Each belt axis of a dispensing robot ends in an idler pulley. This part holds the idler's pin and lets a fitter tighten the belt with a hex key.

All positions are from the pin's axis, and heights from the mounting face:

- Pin: 5 mm steel, pressed in, upright. The pulley starts 8.5 mm above the face.
- Belt: pulls 160 N toward the rear, 17.5 mm above the face.
- Mounting face: M4 threads 17 and 33 mm behind the pin.
- Wall in front: inner face at 20 mm in the tightest place. An M4 x 22 screw comes through it from the front, its head seated at 35 mm, 4 mm above the face.
- Adjustment: at least 1.5 mm each way.
- A belt clamp passes overhead, 10 mm above the face, to within 22 mm of the pin.

The robot has three such axes; 900 pieces a year.

The screw through the front wall can do the tightening if it threads into this part and pulls it forward. So the slider is a flat bar, 60 x 21 x 8 mm, with an M4 thread in its nose and two slots for locking screws behind the pin.

The slots give 2 mm each way. The nose ends 18 mm ahead of the pin, so it just reaches the tightest wall at full adjustment. The M4 x 22 screw ends 13 mm from the pin's axis and engages 5 mm. The thread's blind hole stops 4.9 mm short of the pin's seat, which keeps that seat whole.

Thickness is held between two limits: the pulley starts at 8.5 mm, and the pin wants a long seat. At 8 mm the pin is gripped over about 6 mm in a 4.97 mm reamed hole. The screw heads must be sunk, because on top of the bar they would reach 12 mm and meet the belt clamp. Slotted counterbores 4.4 mm deep take them.

6061-T6 plate, milled in two set-ups, suits the small outline.

The part in CadQuery (millimetres):

```python
"""Idler slider. The jack screw in its end draws the belt tight, and two screws in slots lock it.

The wall in front of the slider lies toward +x, which is RIGHT here, not FRONT.
"""

import cadquery as cq

PITCH = {3: 0.5, 4: 0.7, 5: 0.8, 6: 1.0, 8: 1.25}
TAP_DRILL = {3: 2.5, 4: 3.3, 5: 4.2, 6: 5.0, 8: 6.8}
CLEAR = {3: 3.4, 4: 4.5, 5: 5.5, 6: 6.6, 8: 9.0}
COUNTERBORE = {3: 6.5, 4: 8.0, 5: 9.5}
SINK = {3: 3.4, 4: 4.4, 5: 5.4}
LEAD_IN = 0.5
TIGHT = 0.02
SLIDER_T = 8
SLIDER_NOSE = 18
SLIDER_SCREWS = (-17, -33)


def tap(m, depth):
    """Blind threads, drilled three pitches deeper."""
    core, floor = TAP_DRILL[m], depth + 3 * PITCH[m]
    return (
        cq.Workplane("XY", origin=(SLIDER_NOSE, 0, SLIDER_T / 2))
        .polyline([
            (0, 0), (0, m / 2), (-depth, m / 2), (-depth, core / 2),
            (-floor, core / 2), (-floor - 0.3 * core, 0),
        ])
        .close()
        .revolve(360, (0, 0, 0), (1, 0, 0))
    )


screws = [(x, 0) for x in SLIDER_SCREWS]

part = (
    cq.Workplane("XY")
    .box(SLIDER_NOSE + 42, 21, SLIDER_T, centered=(False, True, False))
    .translate((-42, 0, 0))
    .edges("|Z")
    .fillet(2)
)

# Reamed hole with a lead-in
part = (
    part.faces(">Z")
    .workplane(origin=(0, 0, SLIDER_T))
    .hole(5 - 1.5 * TIGHT)
    .edges(cq.selectors.NearestToPointSelector((0, 0, SLIDER_T)))
    .chamfer(LEAD_IN)
)

slots = (
    cq.Workplane("XY")
    .pushPoints(screws)
    .slot2D(4 + CLEAR[4], CLEAR[4])
    .extrude(SLIDER_T)
)
sinks = (
    cq.Workplane("XY", origin=(0, 0, SLIDER_T))
    .pushPoints(screws)
    .slot2D(4 + COUNTERBORE[4], COUNTERBORE[4])
    .extrude(-SINK[4])
)

result = part.cut(slots).cut(sinks).cut(tap(4, 7.5))
```
